Reaching from a carriage over the edge of its beam, this arm takes hold of a toothed belt that drives the carriage with 600 N, 1,150 N at peak. Measured back from the carriage's front face and down from its top, the carriage offers a seat 74 wide and 7 down, with M5 threads ±30 across at 9 back and 5 mm dowels, 4 proud, ±22 across at 30 back; the beam's edge lies 7 down from 42 to 54.5 back, and its open channel runs on to 104.5. The belt, 32 wide, has its middle 79.5 back and its upper face 13 down, and a toothed clamp, 73.8 x 47 with a 32.4 mm middle raised by 3, presses it up from below with eight M4 screws, ±10 and ±30 across, 20 before and behind the belt's middle; 200 a year.

The arm is milled from 6061-T6, with seat, belt groove and dowel holes cut in one set-up so that the belt runs parallel to the guide. It is 7 mm thick on the carriage and 5.5 over the beam's edge, which leaves 1.5 mm of clearance there.

Behind the edge it drops into the channel as a block 17.5 thick. A groove 32.6 wide guides the belt's edges and admits the clamp's middle. The clamp's shoulders seat on the groove's walls, so the screws draw metal on metal and the belt is squeezed by just 0.1 mm. Both mouths of the groove flare by 1 mm to lead the belt in.

The pull acts 49.5 mm behind the dowels. At 1,150 N each dowel carries about 1,420 N, or 72 MPa in shear, so the two M5 screws need only hold the arm down.

The model, in CadQuery:

```python
"""Belt arm."""

import cadquery as cq

BOTH = (-1, 1)
LEAD = 0.3  # lead-in at the mouths of holes
EDGE = 0.5  # chamfer of outer edges
DOWEL_PLAY = 0.03
PITCH = {3: 0.5, 4: 0.7, 5: 0.8, 6: 1, 8: 1.25}  # ISO 261 coarse threads

BEAM_W = 75
MID_Y = BEAM_W / 2
BELT_W = 32
BELT_BACK = 1.5
CLAMP_SCREWS = [(x, side * 20) for x in (-30, -10, 10, 30) for side in BOTH]  # from the middle of the belt clamp, four to a belt end
RAIL_SEAT = 1  # depth of the milled seat and its datum shoulder
BLOCK_H = 30
CARRIAGE_T = 40
PLATE_T = 13
FACE_Y = RAIL_SEAT - BLOCK_H - PLATE_T
ARM_W, ARM_L, ARM_T, ARM_PLAY = 74, 103, 7, 0.2
LIP_T = 5.5  # thickness over the beam's lip
TOP_HOLE_Y = 9
ARM_SCREWS, ARM_CBORE = [(side * 30, TOP_HOLE_Y) for side in BOTH], (10, 3.8)
DOWEL_Y = 30
ARM_DOWELS = [(side * 22, 0) for side in BOTH]  # from the middle of the dowels' row
CLAMP_L = ARM_W - ARM_PLAY
CLAMP_W = 47
CLAMP_STEP = 3
BELT_SQUEEZE, BELT_LEAD, GROOVE_HALF = 0.1, 1, BELT_W / 2 + 0.3
CLAMP_Y, CLAMP_DOWN = MID_Y - FACE_Y, 14.5  # from the arm's origin to the middle of the clamp's teeth
ARM_PAD_T, ARM_WALL_T = CLAMP_DOWN - BELT_BACK + BELT_SQUEEZE, CLAMP_DOWN + CLAMP_STEP


def facing_down(y, z):
    """A workplane at (0, y, z) that looks down."""
    return cq.Workplane(cq.Plane(origin=(0, y, z), xDir=(1, 0, 0), normal=(0, 0, -1)))


# side profile, with the steps and the belt groove
arm = (
    cq.Workplane("YZ")
    .polyline([
        (0, 0),
        (ARM_L, 0),
        (ARM_L, -ARM_WALL_T),
        (CLAMP_Y + GROOVE_HALF + EDGE, -ARM_WALL_T),
        (CLAMP_Y + GROOVE_HALF, EDGE - ARM_WALL_T),
        (CLAMP_Y + GROOVE_HALF, -ARM_PAD_T),
        (CLAMP_Y - GROOVE_HALF, -ARM_PAD_T),
        (CLAMP_Y - GROOVE_HALF, EDGE - ARM_WALL_T),
        (CLAMP_Y - GROOVE_HALF - EDGE, -ARM_WALL_T),
        (ARM_L - CLAMP_W, -ARM_WALL_T),
        (ARM_L - CLAMP_W, -LIP_T),
        (CARRIAGE_T, -LIP_T),
        (CARRIAGE_T, -ARM_T),
        (0, -ARM_T),
    ])
    .close()
    .extrude(CLAMP_L / 2, both=True)
    .faces(">Z").edges().chamfer(EDGE)
)

# lead-ins at both ends of the belt groove
groove_mouth = (
    cq.Workplane("XY", origin=(-CLAMP_L / 2, CLAMP_Y, -ARM_PAD_T))
    .polyline([
        (0, -GROOVE_HALF - BELT_LEAD),
        (BELT_LEAD, -GROOVE_HALF),
        (BELT_LEAD, GROOVE_HALF),
        (0, GROOVE_HALF + BELT_LEAD),
    ])
    .close()
    .extrude(ARM_PAD_T - ARM_WALL_T)
)
arm = arm.cut(groove_mouth).cut(groove_mouth.mirror("YZ"))

# arm screws
cbore_d, cbore_depth = ARM_CBORE
arm = (
    arm.copyWorkplane(cq.Workplane("XY"))
    .pushPoints(ARM_SCREWS).cskHole(cbore_d, cbore_d + 2 * LEAD, 90, cbore_depth)
    .pushPoints(ARM_SCREWS).hole(5.5, ARM_T)
)

# arm dowels: reamed, then the deeper drill
dowel_d, dowel_depth = 5 + DOWEL_PLAY, 4.4
arm = (
    arm.copyWorkplane(facing_down(DOWEL_Y, -ARM_T))
    .pushPoints(ARM_DOWELS).cskHole(dowel_d, dowel_d + 2 * LEAD, 90, dowel_depth)
    .pushPoints(ARM_DOWELS).hole(4.8, dowel_depth + 0.6)
)

# clamp screws: tapped, then the deeper drill
screw_d, screw_depth = 4, 12.5
arm = (
    arm.copyWorkplane(facing_down(CLAMP_Y, -ARM_WALL_T))
    .pushPoints(CLAMP_SCREWS).cskHole(screw_d, screw_d + 2 * LEAD, 90, screw_depth)
    .pushPoints(CLAMP_SCREWS).hole(screw_d - PITCH[4], screw_depth + 1.6 * PITCH[4])
)

result = arm
```
